Five shaft ends on a robot need a cap: on four it stops the shaft from sliding inward, on the fifth a pulley from sliding off. That makes five caps a year. Each shaft is a 7 mm hexagon that stands 6 mm out of the face it is held against and has an M4 thread 9 mm deep in its end. On four of them that face is a bearing's inner ring, 10.2 mm across, only 0.5 mm proud of the fixed 14 mm outer ring and the plate round it. On the fifth it is a pulley. The caps turn with their shafts at up to 1150 rpm, pass no torque and carry little beyond the screw's clamping force. The four at bearings sit outside, where hands and other robots touch them.

The cap turns but the bearing's outer ring does not, and only 0.5 mm separates them. So the cap touches with a flat nose of 10.5 mm, just covering the inner ring. From there it slopes back 1 mm to its full 18 mm, which shields the 14 mm bearing without rubbing.

A hexagon socket, 7.3 mm across flats and 6 mm deep, takes the whole projecting end, so the cap turns with the shaft and its screw is not worked loose. A 2 mm floor with a 4.5 mm hole remains for the screw. An M4 x 8 then has 6 mm in the thread. The outer edge has a 0.5 mm chamfer.

PETG is strong enough for a clamped cap with no torque. It is printed socket up, so the socket needs no support.

CAD program (FreeCAD, mm):

```python
"""Shaft cap."""

import math

import FreeCAD as App
import Part
from FreeCAD import Vector

HEX_PRINT = 7.3  # printed bores
M4_CLEAR = 4.5
NOSE_D = 10.5
CAP_D, CAP_T, CAP_SOCKET = 18, 8, 6


def hexagon(flats, z=0):
    r = flats / 2 / math.cos(math.pi / 6)
    points = [Vector(r * math.cos(i * math.pi / 3), r * math.sin(i * math.pi / 3), z) for i in range(6)]
    return Part.Face(Part.makePolygon(points + points[:1]))


def hex_bore(length, flats=HEX_PRINT):
    return hexagon(flats, -length).extrude(Vector(0, 0, 2 * length))


profile = [(0, 0), (NOSE_D / 2, 0), (CAP_D / 2, 1), (CAP_D / 2, CAP_T - 0.5), (CAP_D / 2 - 0.5, CAP_T), (0, CAP_T), (0, 0)]
face = Part.Face(Part.makePolygon([Vector(x, 0, z) for x, z in profile]))
cap = face.revolve(Vector(0, 0, 0), Vector(0, 0, 1), 360)
cap = cap.cut(hex_bore(CAP_SOCKET))
cap = cap.cut(Part.makeCylinder(M4_CLEAR / 2, CAP_T + 2, Vector(0, 0, -1)))

result = cap
Part.show(result)
```
